This is the turning output of a wrist-sized joint drive in an oil-filled underwater arm. Measured inward from its outer face, a 70 mm shaft seal rubs from 8.5 to 12.5 mm, a bearing ring of 50 mm bore sits from 14 to 27 mm, and a 3 mm clamp washer lies between the ring and the gear's cup, which has a 20 mm bore, eight M6 screws on 30 mm and four 4 mm dowels on 33 mm. The next link has a 70 mm socket 6 mm deep, and eight M5 screws and three 6 mm dowels on 52 mm; a wiring tube of 10.5 mm runs through the middle. It must hold 240 N m when the brake slips. The arm programme takes twelve a year.

Seal, bearing and gear must run true to each other, so their seats are turned in one chucking, from 6061. Hard anodising gives the seal a surface that wears well.

The 70 mm spigot serves both link and seal, and a rebate at its edge holds the link's O-ring. Behind it is the 50 mm bearing seat. It ends 0.1 mm short of the ring's face, so that the washer clamps the ring and not the flange. A pilot of 19.96 mm runs on through the washer and centres the cup.

At 240 N m each of four 4 mm dowels would take 3.6 kN. I seat the dowels 8.4 mm deep with a slight press, which with four would make an average of 108 MPa on the aluminium, before the screws' friction is counted. But the dowels have room in the washer, so the cup pushes on them at least 3.1 mm outside their seats. That lever makes the pressure at the mouth 6.2 times the average, or 670 MPa, and 6061-T6 yields round a pin at about 400. The same lever would bend the four dowels with about 2200 MPa, more than hardened pins bear, and deeper seats would not relieve them. So the flange has eight hardened dowels, one in each gap between the screws. That halves the load on each: 335 MPa at the mouth and 1100 MPa in the dowel, which both bear, or about 200 and 670 MPa once the screws' friction takes its 96 N m (eight screws at 8 kN, a friction of 0.1 in oil, on a radius of 15 mm). If the cup pushes at the middle of its grip, 5.2 mm out, these last two rise to 250 and 1000 MPa, and still hold; without the friction the mouth would see 420 MPa, a little too much, so the screws must be tight. The brief gives the cup only four dowels, so I ask the gear's maker and the washer's designer for eight holes of 4.1 mm on the 33 mm circle, midway between the screws. The three 6 mm dowels see 3.1 kN each, or 85 MPa over 6 mm. The link lies flat on the face, so the mouth there takes only four times the average, 340 MPa, and holds. The wiring tube has a 10.5 mm seat through the core.

The model, in CadQuery:

```python
"""Small output flange."""

from math import cos, radians, sin, tan
import cadquery as cq


def polar(r, angle):
    return r * cos(radians(angle)), r * sin(radians(angle))


def bolt_circle(d, count, start=0):
    return [polar(d / 2, start + 360 * k / count) for k in range(count)]


PITCH = {2.5: 0.45, 3: 0.5, 4: 0.7, 5: 0.8, 6: 1, 8: 1.25, 10: 1, 12: 1.5, 16: 2, 20: 1.5, 24: 1.5}  # ISO metric; 10, 12, 20 and 24 are the fine port threads
DRILL_POINT = 140
PILOT_PLAY = 0.04  # H7/g6, taken off the spigot
LEAD_IN = 0.4
DOWN = (0, 0, -1)
SPIGOT = 70
FACE_PCD = 52
FACE_BOLTS = 8
FACE_SCREW = 5
FACE_BORE = 36
FACE_GRIP = 8
FACE_DOWEL = 6
DOWEL_DEEP = 6
FACE_RING = 67
FACE_REBATE = 2.7
HALF_STEP = 180 / FACE_BOLTS
FACE_HOLES = bolt_circle(FACE_PCD, FACE_BOLTS, HALF_STEP)
DOWEL_SPOTS = [polar(FACE_PCD / 2, angle) for angle in (0, 135, 225)]  # they fit one way only
NIP = 0.1
ROLLER_AT = 14
ROLLER_WIDE = 13
WASHER_AT, CUP_AT = ROLLER_AT + ROLLER_WIDE, 30
GUIDE_SEAT = 10.5
GUIDE_AT = 10
CUP_DOWELS, CUP_DOWEL_DEEP, CUP_DOWEL_PRESS = 8, 8.5, 0.02  # pressed into the flange, one in each gap between the flexspline's screws; with the screws' friction they bear the torque at which the brake slips

ROLLER_BORE = 50
BOSS_THICK, BOSS_BORE = 5, 20
CUP_PCD, CUP_DOWEL_PCD = 30, 33
CUP_SCREW = (6, 16)
CUP_DOWEL = 4
CUP_HOLES = bolt_circle(CUP_PCD, 8)  # the gear maker's hole pattern
CUP_DOWEL_SPOTS = bolt_circle(CUP_DOWEL_PCD, CUP_DOWELS, HALF_STEP)


def top_face(z):
    return cq.Workplane("XY", origin=(0, 0, z))


def under_face(z):
    """A plane at z that looks down; y is mirrored on it."""
    return cq.Workplane(cq.Plane((0, 0, z), (1, 0, 0), DOWN))


def sunk(face, spots, *steps):
    """Holes into a face at the spots: steps of (diameter, depth), ending in a drill's point."""
    outline, top = [(0, 0)], 0
    for d, depth in steps:
        outline += [(d / 2, -top), (d / 2, -depth)]
        top = depth
    tip = top + steps[-1][0] / 2 / tan(radians(DRILL_POINT / 2))
    tool = cq.Workplane("XZ").polyline([*outline, (0, -tip)]).close().revolve(360, (0, 0), (0, 1)).val()
    return face.pushPoints(spots).eachpoint(lambda spot: tool.moved(spot), True)


def tapped(face, spots, d, screw_depth):
    """Blind threads that run 1.5 pitches past the screw, in holes drilled 2 pitches further."""
    thread = screw_depth + 1.5 * PITCH[d]
    return sunk(face, spots, (d, thread), (d - PITCH[d], thread + 2 * PITCH[d]))


def reamed(face, spots, d, deep, tight=0):
    return sunk(face, spots, (d - tight, deep), (d - 0.2, deep + 1))


def output_flange():
    spigot, seat, pilot, end = (SPIGOT - PILOT_PLAY) / 2, ROLLER_BORE / 2, (BOSS_BORE - PILOT_PLAY) / 2, CUP_AT + 4
    bore, ring, guide = FACE_BORE / 2, FACE_RING / 2, GUIDE_SEAT / 2
    shoulder, washer = ROLLER_AT - 0.6, WASHER_AT - NIP
    section = [
        (bore, LEAD_IN), (bore + LEAD_IN, 0),
        (ring - LEAD_IN, 0), (ring, LEAD_IN),
        (ring, FACE_REBATE),
        (spigot - LEAD_IN, FACE_REBATE), (spigot, FACE_REBATE + LEAD_IN),
        (spigot, shoulder - 0.6), (spigot - 0.6, shoulder),
        (seat + 5, shoulder), (seat + 5, ROLLER_AT),
        (seat, ROLLER_AT),
        (seat, washer - LEAD_IN), (seat - LEAD_IN, washer),
        (pilot, washer),
        (pilot, end - LEAD_IN), (pilot - LEAD_IN, end),
        (guide, end), (guide, GUIDE_AT),
        (bore, GUIDE_AT),
    ]
    return (
        cq.Workplane("XZ")
        .polyline(section)
        .close()
        .revolve(360, (0, 0), (0, 1))
        .cut(tapped(under_face(0), FACE_HOLES, FACE_SCREW, FACE_GRIP))
        .cut(reamed(under_face(0), DOWEL_SPOTS, FACE_DOWEL, DOWEL_DEEP))
        .cut(tapped(top_face(WASHER_AT), CUP_HOLES, CUP_SCREW[0], CUP_SCREW[1] - BOSS_THICK - CUP_AT + WASHER_AT))
        .cut(reamed(top_face(WASHER_AT), CUP_DOWEL_SPOTS, CUP_DOWEL, CUP_DOWEL_DEEP, CUP_DOWEL_PRESS))
    )


result = output_flange()
```
